An analyser's cover panels find their place on a light plate at the left of each lift. With the datum at deck level on the front face of the motor's mounting plate, and distances running forward and up, the plate screws to a cheek that reaches 9 mm forward and 40 mm up, with M2.5 threads 5 mm forward at heights of 6 and 33 mm. It must hold a press-fit bush of 5 mm outside diameter at 35 mm forward and 6 mm up, and a 2.5 mm dowel at 13 mm forward and 12 mm up; the outside must stay flush, nothing may touch the deck, and the only loads are those of fitting a panel by hand. Ninety a year are needed.

Only four points matter here: two screws at the rear and two locators in front. A flat plate joins them, cut by laser from 2.5 mm 5052-H32 and anodised.

The outline is close to a triangle, 40.5 mm long, 39.5 mm high at the cheek and 6.5 mm at the tip. Nothing is fixed above its sloping edge, so the metal there is left off. The bush still has about 2.4 mm of plate around it at the slope and 3 mm below.

The holes for dowel and bush are reamed 0.02 mm under size in a jig, because a laser-cut hole isn't accurate enough for a press fit. The screw holes are countersunk, which keeps the outside flush.

The lower edge stays 0.5 mm above the deck, and the rear edge 0.5 mm clear of the mounting plate, so the cut edges locate nothing. All corners have a 1 mm radius.

The model, in build123d:

```python
"""Side plate, lying on its outside. From the brief's datum X runs to the rear, so forward is minus, and Y up; Z runs from the outside in to the cheek."""

import math
from typing import NamedTuple
from build123d import *

PITCH = {2: 0.4, 2.5: 0.45, 3: 0.5}
TAP_DRILL = {2: 1.6, 2.5: 2.05, 3: 2.5}
CLEARANCE = {2: 2.4, 2.5: 2.9, 3: 3.4}  # ISO 273, medium
SUNK_HEAD = {2: (4.48, 1.24, 1.3), 2.5: (5.6, 1.55, 1.5)}  # ISO 10642
LEAD_IN = 0.3
PRESS = 0.02  # holes for the m6 pins and the n6 bush are reamed so much under size
DECK_GAP = 0.5  # a lift stands on its column alone; bracket and side plate stay clear of the deck
DRILL_POINT = 118
PIN_D = 2.5
LEFT_CHEEK_H = 40
SIDE_L, SIDE_T, SIDE_TIP_H, SIDE_TOP_L, SIDE_CORNER = 41, 2.5, 7, 8, 1
SIDE_SCREW_EDGE, SIDE_SCREW_Z = 5, (6, 33)
SIDE_GAP = 0.5  # its cut edge stays clear of the bracket
LONG_PIN_XY = (-13, 12)
LOCATOR_D = 5
LOCATOR_XY = (-35, 6)


class Holes(NamedTuple):
    """Equal holes: where they enter, the way they run."""

    name: str
    at: list
    way: tuple
    d: float
    depth: float
    kind: str = "drill"  # drill, flat (bottom), ream or tap
    through: bool = False
    sink: float = 0  # diameter of a 90 degree countersink
    bore: tuple = ()  # counterbore: diameter, depth

    @property
    def mouth(self):
        return self.sink or {"tap": self.d + LEAD_IN, "ream": self.d + 2 * LEAD_IN}.get(self.kind, 0)

    @property
    def drill_d(self):
        return TAP_DRILL[self.d] if self.kind == "tap" else round(self.d - 0.2 * (self.kind == "ream"), 1)

    @property
    def drill_depth(self):
        return self.depth + (3 * PITCH[self.d] if self.kind == "tap" else 0.6 * (self.kind == "ream"))

    def cutter(self):
        """The room of one hole, from the origin down."""
        r = self.d / 2
        if self.bore:
            points = [(self.bore[0] / 2, 0), (self.bore[0] / 2, -self.bore[1]), (r, -self.bore[1])]
        else:
            points = [(self.mouth / 2, 0), (r, r - self.mouth / 2)] if self.mouth else [(r, 0)]
        points.append((r, -self.depth))
        if self.through or self.kind == "flat":
            points.append((0, -self.depth))
        else:
            if self.kind != "drill":
                points += [(self.drill_d / 2, -self.depth), (self.drill_d / 2, -self.drill_depth)]
            points.append((0, -self.drill_depth - self.drill_d / 2 / math.tan(math.radians(DRILL_POINT / 2))))
        return Solid.revolve(Face(Wire.make_polygon([(x, 0, z) for x, z in [(0, 0), *points]])), 360, Axis.Z)


RIGHT, LEFT, BACK, FRONT, UP, DOWN = (1, 0, 0), (-1, 0, 0), (0, 1, 0), (0, -1, 0), (0, 0, 1), (0, 0, -1)
SIDE_SCREWS = Holes("side plate screws", [(-SIDE_SCREW_EDGE, z, 0) for z in SIDE_SCREW_Z], UP, CLEARANCE[2.5], SIDE_T, through=True, sink=SUNK_HEAD[2.5][0])
LONG_PIN = Holes("long pin", [(*LONG_PIN_XY, 0)], UP, PIN_D - PRESS, SIDE_T, "ream", True)
LOCATOR = Holes("locating bush", [(*LOCATOR_XY, 0)], UP, LOCATOR_D - PRESS, SIDE_T, "ream", True)
SIDE_OUTLINE = [(-SIDE_L, DECK_GAP), (-SIDE_GAP, DECK_GAP), (-SIDE_GAP, LEFT_CHEEK_H), (-SIDE_TOP_L, LEFT_CHEEK_H), (-SIDE_L, SIDE_TIP_H)]


def facing(at, way):
    """The place at a point whose own Z runs the given way."""
    turns = {UP: (0, 0, 0), DOWN: (180, 0, 0), BACK: (-90, 0, 0), FRONT: (90, 0, 0), RIGHT: (0, 90, 0), LEFT: (0, -90, 0)}
    return Location(at, turns[way])


def mouths(holes, inward=0.0, of=Pos()):
    """The places of a set of holes, looking out of them, so far in from their mouths; of is the place of their piece."""
    return [of * facing(at, tuple(-v for v in holes.way)) * Pos(0, 0, -inward) for at in holes.at]


def cutters(*sets):
    return [holes.cutter().moved(place) for holes in sets for place in mouths(holes)]


with BuildPart() as plate:
    with BuildSketch() as outline:
        Polygon(*SIDE_OUTLINE, align=None)
        fillet(outline.vertices(), SIDE_CORNER)
    extrude(amount=SIDE_T)
    add(cutters(SIDE_SCREWS, LONG_PIN, LOCATOR), mode=Mode.SUBTRACT)

result = plate.part
```
